Needed: 200,000 a year of a compound reduction gear for a micro servo. It turns free on a steel shaft 1.3 across, which itself turns slowly with the output. All in mm from the centre of the gear's underside, z up.

The gear takes 4:1 from a plain nylon pinion: 12 teeth, module 0.2, shift 0.35, tip radius 1.47, toothed from z −0.3 to 1.2. It gives 3:1 to a glass-filled nylon wheel: 36 teeth, module 0.25, shift −0.88, tip radius 4.44, z 1.4 to 3.4. Both turn on one axis 5.8 away.

A thrust pad supports it at z −0.05, and the output gear lies above at z 3.7. The case wall is at radius 4.8. Stall torque is 15.6 mN·m in either direction; top speed is about 860 rpm.

Between two nylon gears I choose PBT, so that neither mesh pairs like with like. Thirty per cent glass is needed as well: I estimate 60 MPa at the wheel's roots when stalled, still to be tested, and unfilled resin would yield.

The wheel has 48 teeth of module 0.2. With the 12-tooth driver, standard centres would be 6.0 mm, so a shift of −1.21 pulls the wheel in to 5.8 and its tips to radius 4.71, just inside the wall. Its face is 1.1 mm for a tooth force of 15.6 / 4.64 = 3.4 N.

The pinion carries 15.6 / 1.45 = 11 N, so it steps up to module 0.25, with 12 teeth that overlap the next wheel's full 2.0 mm. About 0.6 mm of rim remains round the 1.33 mm bore.

The part is moulded in one shot, 3.65 mm high, and a collar on the pinion takes the thrust.

The model, in FreeCAD:

```python
"""Second gear."""

import FreeCAD as App
import Part
from FreeCAD import Vector
from math import acos, cos, pi, radians, sin, tan


class Teeth:
    def __init__(self, module, count, shift, tip_r, root_r):
        self.module = module
        self.count = count
        self.shift = shift
        self.tip_r = tip_r
        self.root_r = root_r


PRESSURE_ANGLE, THINNING = 20, 0.05  # each tooth is thinned by so many modules for backlash
SECOND_WHEEL = Teeth(0.2, 48, -1.21, 4.71, 4.29)
SECOND_PINION = Teeth(0.25, 12, 0.2, 1.8, 1.27)
GEAR1_FACE = 0.7
GEAR2_FACE = 1.1
GEAR3_FACE = 2.0
END_FLOAT, WHEEL_GAP = 0.05, 0.3  # three end floats lie in each stack; two neighbouring wheels can close by four at most
GEAR1_Z = 14.2
GEAR2_Z = GEAR1_Z + GEAR1_FACE + WHEEL_GAP
GEAR3_Z = GEAR2_Z + GEAR2_FACE + WHEEL_GAP
OUTPUT_Z = GEAR3_Z + GEAR3_FACE + WHEEL_GAP
RUNNING = 0.03
SNUG = 0.02
LEAD_IN = 0.15
GATE_X, GATE_WELL_D, GATE_WELL_DEPTH = -2.6, 1.4, 0.25  # a gate's stub stays in this well; its weld line runs down the middle of a tooth
COLLAR_H = 0.15  # a plain collar on each pinion takes the end thrust
POT_SHAFT_D = 1.3


def mouth(x, y, z, d, way):
    """The lead-in of a hole of diameter d that opens at z and runs up (1) or down (-1) from there."""
    return Part.makeCone(d / 2 + LEAD_IN, d / 2, LEAD_IN, Vector(x, y, z), Vector(0, 0, way))


def polar(r, angle):
    return Vector(r * cos(angle), r * sin(angle), 0)


def spline(points):
    curve = Part.BSplineCurve()
    curve.interpolate(points)
    return curve.toShape()


def gear_plan(teeth):
    """Involute teeth whose roots are one arc, tangent to both flanks; the first tooth points to +x."""
    module, count, shift = teeth.module, teeth.count, teeth.shift
    tip_r, root_r = teeth.tip_r, teeth.root_r
    alpha, pitch = radians(PRESSURE_ANGLE), 2 * pi / count
    pitch_r = module * count / 2
    base_r, thickness = pitch_r * cos(alpha), module * (pi / 2 + 2 * shift * tan(alpha) - THINNING)

    def roll(r):
        return acos(min(base_r / r, 1))

    def half_angle(r):
        return thickness / (2 * pitch_r) + tan(alpha) - alpha - tan(roll(r)) + roll(r)

    def root_under(r):
        """How deep the arc reaches that leaves the flanks at radius r."""
        gap = pitch / 2 - half_angle(r)
        return r * (cos(roll(r)) - sin(gap)) / cos(gap + roll(r))

    foot_r = min((root_r + module * k / 500 for k in range(500)), key=lambda r: abs(root_under(r) - root_r))
    start_r = max(base_r, foot_r)
    radii = [start_r + (tip_r - start_r) * share for share in (0, 0.03, 0.1, 0.25, 0.5, 0.75, 1)]
    rising, falling = ([polar(r, side * half_angle(r)) for r in radii] for side in (-1, 1))
    feet = polar(foot_r, half_angle(start_r)), polar(foot_r, pitch - half_angle(start_r))

    tooth = [
        spline(rising),
        Part.Arc(rising[-1], Vector(tip_r, 0, 0), falling[-1]).toShape(),
        spline(falling),
    ]
    if start_r > foot_r:
        tooth.append(Part.LineSegment(falling[0], feet[0]).toShape())
    tooth.append(Part.Arc(feet[0], polar(root_r, pitch / 2), feet[1]).toShape())
    if start_r > foot_r:
        tooth.append(Part.LineSegment(feet[1], polar(start_r, pitch - half_angle(start_r))).toShape())

    edges = [edge.rotated(Vector(0, 0, 0), Vector(0, 0, 1), 360 * k / count) for k in range(count) for edge in tooth]
    return Part.Face(Part.Wire(edges))


wheel = SECOND_WHEEL
face = GEAR2_FACE
pinion = SECOND_PINION
height = OUTPUT_Z - END_FLOAT - GEAR2_Z
shaft_d = POT_SHAFT_D

gear = gear_plan(wheel).extrude(Vector(0, 0, face))
pinion_plan = gear_plan(pinion).translated(Vector(0, 0, face))
gear = gear.fuse(pinion_plan.extrude(Vector(0, 0, height - COLLAR_H - face)))
gear = gear.fuse(Part.makeCylinder(pinion.root_r - SNUG, height)).removeSplitter()
gear = gear.cut(Part.makeCylinder((shaft_d + RUNNING) / 2, height))
gear = gear.cut(mouth(0, 0, 0, shaft_d + RUNNING, 1))
gear = gear.cut(
    Part.makeCone(GATE_WELL_D / 2, GATE_WELL_D / 2 - GATE_WELL_DEPTH, GATE_WELL_DEPTH, Vector(GATE_X, 0, 0))
)

result = gear.removeSplitter()
Part.show(result)
```
